Microplates are set by hand into nests on a machine's aluminium decks. These locators guide the short sides of the plates. Datum: the deck's floor, on which the plates rest.
- Plates are 127.76 mm long. The nest's side must stand 64.15 mm from its centre, and the locator's axis is 71.65 mm from that centre.
- On two decks the nests are 143.3 mm apart, and the locators between them stand midway and serve both neighbours.
- The deck has an M4 thread through its 9 mm thickness. Nothing may project below it.
- A plate that is set down 1.5 mm off must slide into place, and then bear on at least 2 mm of upright side.
- A hand may press with 30 N on a plate that has caught on the locator.
- Locators are fitted and removed from above.
- They are wiped with 70% ethanol, and plates rub on them daily.
- 3,600 a year.

A round head needs no alignment when it is screwed in, and it can face two plates at once. Its diameter follows from the nests: 2 x (71.65 - 64.15) = 15 mm.

The head is 4.5 mm high. A 2.2 mm radius round the top leads in a plate that is 1.5 mm off, and 2.3 mm of upright side remains below it.

I turn it from stainless 303, which cuts freely and needs no coating against rubbing and ethanol. Cold heading does not suit this shape. The head would take about 60 mm of 4 mm wire, some 15 diameters, far more than a few blows can upset.

The M4 stud is 7 mm long and ends inside the 9 mm deck. A 1.5 mm relief lets the shoulder seat flat, so the wide head and not the stud takes a plate's push.

A 3 mm hexagon socket, 2 mm deep, is broached in the top. The hole under it goes 0.5 mm deeper to take the chips.

CAD program (FreeCAD, mm):

```python
"""Big locator."""

import math

import FreeCAD as App
import Part
from FreeCAD import Vector

PITCH = {3: 0.5, 4: 0.7, 5: 0.8, 6: 1}  # ISO metric coarse
RELIEF = 1.5  # between a thread and its shoulder
LOCATOR_D, BIG_LOCATOR_D = 9, 15


def rod(d, zs):
    """A cylinder between two heights."""
    return Part.makeCylinder(d / 2, zs[1] - zs[0], Vector(0, 0, zs[0]))


def turned(*profile):
    """A piece of revolution from (diameter, z) points."""
    points = [Vector(d / 2, 0, z) for d, z in profile]
    points = [Vector(0, 0, profile[0][1])] + points + [Vector(0, 0, profile[-1][1])]
    face = Part.Face(Part.makePolygon(points + points[:1]))
    return face.revolve(Vector(0, 0, 0), Vector(0, 0, 1), 360)


def stud(d, length):
    """The profile of a threaded stud under z = 0, with its chamfer and relief."""
    p = PITCH[d]
    return (d - 1.4 * p, -length), (d, 0.7 * p - length), (d, -RELIEF), (d - 1.4 * p, -RELIEF), (d - 1.4 * p, 0)


def make_locator(d=LOCATOR_D):
    locator = turned(*stud(4, 7), (d, 0), (d, 4.5))
    rim = [e for e in locator.Edges if e.CenterOfMass.z > 4.4]
    locator = locator.makeFillet(2.2, rim)  # leads the plate in
    r = 1.5 / math.cos(math.radians(30))
    corners = [
        Vector(r * math.cos(math.radians(60 * i)), r * math.sin(math.radians(60 * i)), 4.5)
        for i in range(6)
    ]
    hexagon = Part.Face(Part.makePolygon(corners + corners[:1]))
    return locator.cut(hexagon.extrude(Vector(0, 0, -2)))


locator = make_locator(BIG_LOCATOR_D)
locator = locator.cut(rod(3, (2, 4.5)))  # room for the broach's chips

result = locator.removeSplitter()
Part.show(result)
```
